Each of the two legs of a coating machine's gantry is an upright, 55 mm wide, with a gusset behind it, 15 mm thick and 80 mm long at its base; this part ties the gusset to the deck and sets the leg's place, and 120 are needed a year. From the upright's back face and the leg's middle, the deck has M5 threads 23 and 68 mm back and dowels of 6 mm 45 mm back, all 19 mm to either side, while the gusset's lower edge runs 12 mm above the deck and has M6 threads 35 and 60 mm back. The leg is complete before it is set on the deck, and a sheet driven into the die at the drive's rated force pushes it with 350 N either way along the gusset, 131 mm above the deck.

The foot is a flat block, 80 x 55 x 12 mm, as long as the gusset and as wide as the upright. It is milled from aluminium 6061 plate and anodised.

The gusset is joined first, by two M6 screws from below. Their heads sink 7 mm deep, so the sole still lies flat on the deck. The four M5 screws go in from above, beside the gusset, where a key reaches them on the finished leg.

A push toward the back tips the foot about its rear edge, 57 mm behind the front screws. Counted on those two alone, each takes 350 x 131 / 57 / 2 = 400 N, which is little for M5.

The dowels locate the leg, so the screws can have clearance. One dowel has a reamed hole. The other has a slot of the same width, 8 mm long, that points at the hole: it stops the foot from turning, yet does not jam if the dowels' distance is slightly off.

CAD program (OpenSCAD, mm):

```openscad
// Gantry foot.

$fn = 96;
eps = 0.01;

// [screw size, diameter]
CLEARANCE = [[3, 3.4], [4, 4.5], [5, 5.5], [6, 6.6], [8, 9]];
COUNTERBORE = [[3, 6.5], [4, 8], [5, 9.5], [6, 11]];
DOWEL_D = 6;
DOWEL_SLOT_L = 8;  // of each pair of dowels, the second stands in a slot, so that their distance need not match
LEAD_IN = 0.5;  // chamfer at the mouth of each seat
LEG_W = 55;
GUSSET_BASE = 80;
SOLE_T = 12;
// from the upright's back
SOLE_SCREWS = [[-68, -23], [-19, 19]];
SOLE_GUSSET_X = [-60, -35];
SOLE_DOWELS = [-45, [-19, 19]];

// Flat-bottomed or through hole, down from the origin.
module bore(d, depth) {
    translate([0, 0, -depth])
        cylinder(d = d, h = depth + eps);
}

// Chamfers the mouth of a hole.
module lead_in(d, size = LEAD_IN) {
    translate([0, 0, -size])
        cylinder(r1 = d / 2, r2 = d / 2 + size + eps, h = size + eps);
}

// Reamed or bored hole, H7, with a lead-in.
module seat(d, depth) {
    bore(d, depth);
    lead_in(d);
}

// Stretches a round hole along y to this overall length.
module slotted(length, d) {
    hull()
        for (side = [-1, 1])
            translate([0, side * (length - d) / 2, 0])
                children();
}

// The second dowel's slot, F7 across, with a lead-in; it points at the first dowel.
module dowel_slot(depth) {
    slotted(DOWEL_SLOT_L, DOWEL_D) bore(DOWEL_D, depth);
    slotted(DOWEL_SLOT_L, DOWEL_D) lead_in(DOWEL_D);
}

// Clearance hole for a screw, counterbored by head.
module clear(m, through, head) {
    bore(lookup(m, CLEARANCE), through);
    bore(lookup(m, COUNTERBORE), head);
}

difference() {
    translate([-GUSSET_BASE, -LEG_W / 2, 0])
        cube([GUSSET_BASE, LEG_W, SOLE_T]);

    for (x = SOLE_SCREWS[0], y = SOLE_SCREWS[1])
        translate([x, y, SOLE_T])
            clear(5, SOLE_T + eps, head = 5.5);

    for (x = SOLE_GUSSET_X)
        translate([x, 0, 0])
            mirror([0, 0, 1])
                clear(6, SOLE_T + eps, head = 7);

    translate([SOLE_DOWELS[0], SOLE_DOWELS[1][0], SOLE_T])
        seat(DOWEL_D, SOLE_T + eps);
    translate([SOLE_DOWELS[0], SOLE_DOWELS[1][1], SOLE_T])
        dowel_slot(SOLE_T + eps);
}
```
